This roller turns a tape of pipette tips downwards under a fixed hood, so that a new tape can be pushed round it by hand. It hangs from one cheek only, on a shoulder screw of 6 x 30 mm whose head is 9 mm across and 2.5 high. The hood's inside is an arc of 12.3 mm radius about the screw, and tape with tips is about 1 mm thick. Measured from the cheek, a swinging arm passes the free end at 34.5 mm. Expect 30 N at most, 100 mm/s and no lubrication; 150 are needed a year.

With support at one end only, the screw's head comes at the free end, where an arm swings past. I sink it: a recess 10 mm across and 3.7 deep takes the head about 1 mm below the roller's end. The roller can then be 33.3 mm long, more than the screw's shoulder, and still clear the arm by about 1 mm.

An 18 mm diameter leaves 3.3 mm under the hood. That is room for the 1 mm tape to slide through when pushed, with the hood close enough to steer its end down.

The bore is 6.2 mm on the 6 mm shoulder, with 0.4 mm of end play in all. Acetal runs dry there: 30 N over 6 x 29.6 mm is 0.17 MPa. The piece is turned from bar, and its free end has a 0.5 mm chamfer.

CAD program (CadQuery, mm):

```python
"""Well roller."""

import cadquery as cq

ARM_T = 4
ARM_XS = (-35.5, 9)
ROLLER_D = 18

ARM_GAP = (ARM_XS[0] + ARM_T, ARM_XS[1])
ARM_BLOCK_X = (ARM_GAP[0] + 1, ARM_GAP[1] - 1)
ARM_CHEEK_X = 3
WELL_ROLLER_SCREW = (6, 30, 5, 2.5)
END_PLAY = 0.2
WELL_ROLLER_L, WELL_ROLLER_BORE = ARM_CHEEK_X - END_PLAY - ARM_BLOCK_X[0], WELL_ROLLER_SCREW[0] + 0.2
WELL_ROLLER_RECESS = (WELL_ROLLER_SCREW[0] + 4, WELL_ROLLER_L - WELL_ROLLER_SCREW[1] + 2 * END_PLAY)


def make_well_roller():
    """The head of its shoulder screw lies in the recess."""
    bore_d, (recess, depth), length = WELL_ROLLER_BORE, WELL_ROLLER_RECESS, WELL_ROLLER_L
    return (
        cq.Workplane("XY")
        .circle(ROLLER_D / 2)
        .extrude(length)
        .faces(">Z")
        .edges()
        .chamfer(0.5)
        .faces(">Z")
        .workplane()
        .cboreHole(bore_d, recess, depth)
    )


result = make_well_roller()
```
